- Shows people at the bench where a sampler's head moves, without hiding the work. It is a boundary, not a handrail; allow a 20 N push down on its front.
- Datum: middle of the main beam's underside. The beam is 534 mm long and 80 deep.
- The head sweeps 239 to either side and 306 ahead. Its underside is 9 below the datum.
- Fixing points: the beam's end caps, each 15 thick, have M4 threads in their undersides, 259.5 to either side, at 8 ahead and 24 behind.
- A rod passes under the right cap, its top 20 below the datum.
- The right leg is clamped under the beam beside that cap, and can be slid along the beam. Its outer face is 252 from the middle, and it reaches 31 ahead and 31 behind.
- Lab air, wiped clean; the room may vary by 15 °C.
- 500 a year.

Clear acrylic keeps the needle in view. The guard is one strip, 15 thick and 44 high, cut by laser and bent hot into a U, so there are no joints at the corners. Cutting, bending and drilling leave tension in the acrylic, and a wipe with alcohol would then craze it; so it is annealed last, after the holes are drilled, at 80 °C for 5 hours, and cooled slowly. The inner bend radius equals the thickness. It stands 13 clear of the head at the sides and 24 in front, and reaches from 19 below the datum to 25 above, so the head's lower edge runs behind it.

The tails are cut down to 19 high and pass under the end caps, 1 above the rod. No bracket is needed. But the right tail's inner face is 252 from the middle, and with its outer face there too the leg would touch it. Sheet of 15 may be up to 1.9 thicker, and the guard would then not go on. So the leg is slid 3 further in, to 249, and clamped there before the guard is fitted; the thickest sheet still clears it by 1.1. A push of 20 N at a front corner comes almost wholly on one tail, 330 from its front screw: 6,600 N mm. The guard's own weight, 9 N in all, adds 1,050 on each tail. On the 10.5 x 19 left beside the screw's hole that makes 12.1 MPa, about a sixth of the 70 at which cast acrylic breaks. The step's corner has a radius of 2.

Acrylic grows more than the aluminium beam: 519 x 47 x 10⁻⁶ x 15 = 0.37 mm between the screws. Holes of 4.5 on M4 screws allow 0.5. They are drilled in a jig after bending, so the bend's scatter does not move them.

CAD program (build123d, mm):

```python
"""Guard."""

from dataclasses import dataclass, replace
from build123d import *

RIGHT = (1, 0, 0)
BACK = (0, 1, 0)
UP = (0, 0, 1)
CUT = Mode.SUBTRACT
SIDES = (-1, 1)
CLEARANCE = {2: 2.4, 2.5: 2.9, 3: 3.4, 4: 4.5, 5: 5.5, 6: 6.6}
COUNTERBORE = {2: 4.2, 2.5: 5, 3: 6, 4: 8, 5: 10}
CAP, SUNK, BUTTON, THUMB, HIGH_THUMB, LOW = "ISO4762", "ISO10642", "ISO7380", "knurled thumb screw", "knurled thumb screw with high head", "low-head rail screw"
HEADS = {CAP: {2: (3.8, 2), 2.5: (4.5, 2.5), 3: (5.5, 3), 4: (7, 4), 5: (8.5, 5)}, SUNK: {3: (6.72, 1.86), 4: (8.96, 2.48), 5: (11.2, 3.1)},
         BUTTON: {3: (5.7, 1.65), 4: (7.6, 2.2)}, THUMB: {4: (13, 4.5)}, HIGH_THUMB: {4: (16, 12)}, LOW: {2: (3, 0.7)}}


@dataclass(frozen=True)
class Fixing:
    """A pattern of screws. The points lie on the tapped face, the shanks point along way, and the heads bear grip before it."""
    standard: str
    d: float
    length: float
    grip: float
    way: tuple
    points: tuple

    def moved(self, place):
        return replace(self, way=way_of(place, self.way), points=[spot(place, p) for p in self.points])


def spot(place, point):
    """Where a point of a frame lies outside it."""
    return tuple(round(v, 4) + 0.0 for v in (place * Pos(*point)).position)


def way_of(place, way=UP):
    """Where a direction of a frame points outside it."""
    return spot(Location((0, 0, 0), place.orientation), way)


def on(point, way, across=None):
    """A place whose z points along way."""
    return Plane(point, x_dir=across or (BACK if abs(way[0]) > 0.9 else RIGHT), z_dir=way).location


def ahead(point, way, distance):
    return tuple(Vector(point) + Vector(way) * distance)


def span(half, centre=0):
    return centre - half, centre + half


BEAM_L = 534
BEAM_D = 80
BEAM_H = 90
GUARD_T, GUARD_R, GUARD_FRONT, GUARD_TAIL, GUARD_PLAY, GUARD_NOTCH_R, GUARD_Z = 15, 15, -345, 33, 0.5, 2, (-19, 25)
GUARD_WASHER = (12, 4.3, 1)
GUARD_FIX = {s: Fixing(CAP, 4, 30, GUARD_WASHER[2] - GUARD_Z[0], UP, [(s * (BEAM_L - GUARD_T) / 2, y, 0) for y in (-8, 24)]) for s in SIDES}


def section_plane(axis, at):
    """Sketch coordinates are (y, z) across X, (x, z) across Y and (x, y) across Z."""
    return {"X": Plane.YZ.offset(at), "Y": Plane.XZ.offset(-at), "Z": Plane.XY.offset(at)}[axis]


def prism(sketch, axis, ends, mode=Mode.ADD):
    extrude(section_plane(axis, min(ends)) * sketch, abs(ends[1] - ends[0]), dir={"X": RIGHT, "Y": BACK, "Z": UP}[axis], mode=mode)


def outline(*corners):
    """A polygon; a third number rounds that corner."""
    with BuildSketch(mode=Mode.PRIVATE) as sketch:
        Polygon(*[c[:2] for c in corners], align=None)
        for c in corners:
            if len(c) > 2:
                fillet(sketch.vertices().sort_by_distance((*c[:2], 0))[0], c[2])
    return sketch.sketch


def oblong(a, b, r=0):
    with BuildSketch(mode=Mode.PRIVATE) as sketch:
        with Locations((sum(a) / 2, sum(b) / 2)):
            size = abs(a[1] - a[0]), abs(b[1] - b[0])
            RectangleRounded(*size, r) if r else Rectangle(*size)
    return sketch.sketch


def hole(points, way, d, depth, through=False, ream=False, flat=False, tap=0, tap_depth=0, pitch=0, sink=0, bore=0, bore_depth=0):
    """Holes from the points along way; sink is a countersink's diameter, bore a counterbore's; through, ream, flat and pitch say how they are finished."""
    corners = [(0, 0)]
    if bore:
        mouth = [(sink / 2, 0), (bore / 2, (sink - bore) / 2)] if sink else [(bore / 2, 0)]
        corners += [*mouth, (bore / 2, bore_depth), (d / 2, bore_depth)]
    elif sink:
        corners += [(sink / 2, 0), ((tap or d) / 2, (sink - (tap or d)) / 2)]
    elif tap and tap_depth < depth:
        corners += [(tap / 2, 0), (tap / 2, tap_depth), (d / 2, tap_depth)]
    else:
        corners += [((tap or d) / 2, 0)]
    corners += [(corners[-1][0], depth), (0, depth)]
    cutter = revolve(Plane.XZ * outline(*corners), Axis.Z, mode=Mode.PRIVATE)
    with Locations(*[on(p, way) for p in points]):
        add(cutter, mode=CUT)


def clear(fixing, thick=0, start=0):
    """Clearance holes in the piece that lies from start to start + thick before the tapped face."""
    thick = thick or fixing.grip - start
    buried = round(start + thick - fixing.grip, 3)
    seat = dict(bore=COUNTERBORE[fixing.d], bore_depth=buried) if buried > 0 else dict(sink=HEADS[SUNK][fixing.d][0]) if fixing.standard == SUNK and not buried else {}
    hole([ahead(p, fixing.way, -start - thick) for p in fixing.points], fixing.way, CLEARANCE[fixing.d], thick, True, **seat)


outer, inner = BEAM_L / 2, BEAM_L / 2 - GUARD_T  # the right leg is clamped 3 inside the inner face, for thicker sheet
with BuildPart() as guard:
    prism(outline((-outer, GUARD_TAIL), (-outer, GUARD_FRONT, GUARD_R + GUARD_T), (outer, GUARD_FRONT, GUARD_R + GUARD_T), (outer, GUARD_TAIL),
                  (inner, GUARD_TAIL), (inner, GUARD_FRONT + GUARD_T, GUARD_R), (-inner, GUARD_FRONT + GUARD_T, GUARD_R), (-inner, GUARD_TAIL)), "Z", GUARD_Z)
    prism(oblong((-BEAM_D / 2 - GUARD_PLAY, BEAM_D), (0, BEAM_H), GUARD_NOTCH_R), "X", span(outer), CUT)  # the tails pass under the beam's caps
    for s in SIDES:
        clear(GUARD_FIX[s], -GUARD_Z[0])

result = guard.part
```
